- The tool face of a linear stage: users bolt payloads of 50 kg to it and push on it with 500 N in any direction.
- Tooling comes with M6 screws, slot-6 T-nuts or 5 mm dowels.
- It bridges two carriage wings, 120 long, with seats from 64 to 75 either side of centre. Take heights from these seats.
- In the wings: M4 threads at x = ±16 and ±48, y = ±68.5, and 4 mm pins at x = 0, y = ±69.5, standing up 5.
- Below it lies a fixed cover. When lifted for removal, it reaches 0.6 below the seats within 27 of centre, falling to 4.2 below at 32 and beyond.
- After removal it must go back in the same place.
- 1,000 a year; dry workshop air.

A 9 mm plate over the 137 between screw rows bends about 0.05 under 500 N: 500 x 137³ / (48 x 69,000 x 7,290). That is enough stiffness, but T-slots for M6 nuts are 7.8 deep and would leave only 1.2 beneath them.

The cover is low beyond 32 from centre, so the table gets a rib 3 deep on each side, starting at 38. The slots, 92 apart, lie over these ribs and keep 4.2 of metal. These thin floors, 10.5 wide and 22.5 in from the screw rows, add just under 0.03 to the bend: 250 x 22.5² x 10.5 / (69,000 x 741). The slotted table thus bends about 0.08 under 500 N, which is still enough stiffness. In the middle the underside stays flat, above the cover's crown.

Slots and ribs run the whole length, so the part is extruded in 6063-T6, sawn to 120 and milled on the seats and tool face.

One wing pin enters a round hole and the other a slot, so the table returns to its place. Six M6 threads and two 5 mm dowel holes, 90 apart, go through the plate. Counterbores 4.2 deep put eight M4 heads just below the tool face.

The part in build123d (millimetres):

```python
"""Table. The seats on the wings are at z = 77, the tool face above them at z = 86."""

from math import radians, tan
from build123d import *

def grid(xs, ys):
    return [(x, y) for x in xs for y in ys]


def both(size):
    """Two places, size apart, about the middle."""
    return (-size / 2, size / 2)


CLEARANCE = {3: 3.4, 4: 4.5, 5: 5.5, 6: 6.6}
COUNTERBORE = {3: 6, 4: 8, 5: 9.5, 6: 10.4}
DRILL_POINT = 140
REAM_STOCK, REAM_RUN_OUT = 0.2, 0.5
LEAD_IN, EDGE_BREAK = 0.5, 0.4
SEAT_STOCK = 0.5  # left on an extrusion where a seat is milled
DIE_R = 0.4  # corner radius of the extrusions
DIE_LEAD_IN = LEAD_IN + SEAT_STOCK  # on a shoulder that is milled afterwards
BOLT_SLOT = (6.3, 2, 10.5, 5.8)  # M6: slot-6 hammer nuts drop in anywhere, ISO 4032 nuts slide in from an end
BOLT_SLOT_SPAN = 92
DOWEL_D = 4
DOWEL_ROOM = 6
DOWEL_SLIP = 4.02
DOWEL_SLOT_L = 5  # a dowel that locates one way only stands in a slot
CARRIAGE_L = 120
CARRIAGE_W = 150
SEAM_H, SEAM_BEVEL, TABLE_H = 77, 0.7, 86
TABLE_T = TABLE_H - SEAM_H
REGISTER_W = 128
TONGUE_W, TONGUE_Y, TONGUE_H = REGISTER_W - 0.2, 38, 74  # the table's two ribs sit between the wings
TABLE_SCREWS = grid((-48, -16, 16, 48), both(137))
TABLE_SINK = 4.2
TABLE_DOWELS = grid([0], both(139))  # one in each wing: the table goes back on within 0.02
PAYLOAD_HOLES = grid((-45, 0, 45), both(50))  # M6
PAYLOAD_DOWELS, PAYLOAD_DOWEL_D = grid(both(90), [0]), 5
UP, DOWN = (Align.CENTER, Align.CENTER, Align.MIN), (Align.CENTER, Align.CENTER, Align.MAX)


def point_length(d):
    return d / 2 / tan(radians(DRILL_POINT / 2))


def hole(d, depth):
    Cylinder(d / 2, depth, align=DOWN, mode=Mode.SUBTRACT)


def blind_hole(d, depth):
    hole(d, depth)
    with Locations(Location((0, 0, -depth), (180, 0, 0))):
        Cone(d / 2, 0, point_length(d), align=UP, mode=Mode.SUBTRACT)


def lead_in(d, size=LEAD_IN):
    Cone(d / 2, d / 2 + size, size, align=DOWN, mode=Mode.SUBTRACT)


def dowel_hole(d, depth):
    hole(d, depth)
    blind_hole(DOWEL_D - REAM_STOCK, depth + REAM_RUN_OUT)
    lead_in(d, EDGE_BREAK)


def screw_hole(size, sink, through):
    hole(CLEARANCE[size], through)
    hole(COUNTERBORE[size], sink)


def at_height(points, z):
    return Locations(*[(x, y, z) for x, y in points])


def from_below(points, z=0):
    return Locations(*[Location((x, y, z), (180, 0, 0)) for x, y in points])


def mirrored(half):
    """A closed outline, counter-clockwise, from its right half."""
    return half + [(-x, y) for x, y in reversed(half)]


def t_slot(mouth, lip, width, depth):
    with BuildSketch() as slot:
        Rectangle(mouth, 2 * lip)
        with Locations((0, lip + depth / 2)):
            Rectangle(width, depth)
    return slot.sketch


def die_corners(section):
    """The corners that have room for the die's radius."""
    cramped = [v for e in section.edges() if e.length < 3 * DIE_R for v in e.vertices()]
    return [v for v in section.vertices() if v not in cramped]


def table_section():
    side, tongue, seat, top = CARRIAGE_W / 2, TONGUE_W / 2 + SEAT_STOCK, SEAM_H - SEAT_STOCK, TABLE_H + SEAT_STOCK
    bevel, slot = SEAM_BEVEL + SEAT_STOCK, t_slot(*BOLT_SLOT)
    half = [(TONGUE_Y - (SEAM_H - TONGUE_H), SEAM_H), (TONGUE_Y, TONGUE_H), (tongue - DIE_LEAD_IN, TONGUE_H), (tongue, TONGUE_H + DIE_LEAD_IN),
            (tongue, seat), (side - bevel, seat), (side, SEAM_H + SEAM_BEVEL), (side, TABLE_H - SEAM_BEVEL), (side - bevel, top)]
    with BuildSketch() as section:
        Polygon(*mirrored(half), align=None)
        with Locations(*[Location((y, TABLE_H), 180) for y in both(BOLT_SLOT_SPAN)]):
            add(slot, mode=Mode.SUBTRACT)
        fillet([v for v in die_corners(section) if abs(v.X) < tongue + DIE_R], DIE_R)
    return section.sketch


def strip(y0, y1, z0, z1, length):
    """Mills a strip away along the whole length."""
    with Locations((0, (y0 + y1) / 2, (z0 + z1) / 2)):
        Box(length, abs(y1 - y0), abs(z1 - z0), mode=Mode.SUBTRACT)


section = Plane.YZ * table_section()
with BuildPart() as table:
    extrude(section, amount=CARRIAGE_L / 2, both=True)
    for side in (1, -1):  # seats on the wings
        strip(side * TONGUE_W / 2, side * CARRIAGE_W / 2, TONGUE_H, SEAM_H, CARRIAGE_L)
    strip(*both(CARRIAGE_W), TABLE_H, TABLE_H + SEAT_STOCK, CARRIAGE_L)  # tool face
    with at_height(TABLE_SCREWS, TABLE_H):
        screw_hole(4, TABLE_SINK, TABLE_T)
    with at_height(PAYLOAD_HOLES, TABLE_H):
        hole(6, TABLE_T)
    with at_height(PAYLOAD_DOWELS, TABLE_H):
        hole(PAYLOAD_DOWEL_D, TABLE_T)
        lead_in(PAYLOAD_DOWEL_D, EDGE_BREAK)
    with from_below(TABLE_DOWELS[:1], SEAM_H):
        dowel_hole(DOWEL_SLIP, DOWEL_ROOM)
    with BuildSketch(Plane.XY.offset(SEAM_H)):
        with Locations(TABLE_DOWELS[1]):
            SlotOverall(DOWEL_SLOT_L, DOWEL_SLIP, rotation=90)
    extrude(amount=DOWEL_ROOM, mode=Mode.SUBTRACT)
    chamfer(table.edges(Select.LAST).group_by(Axis.Z)[0], EDGE_BREAK)

result = table.part
```
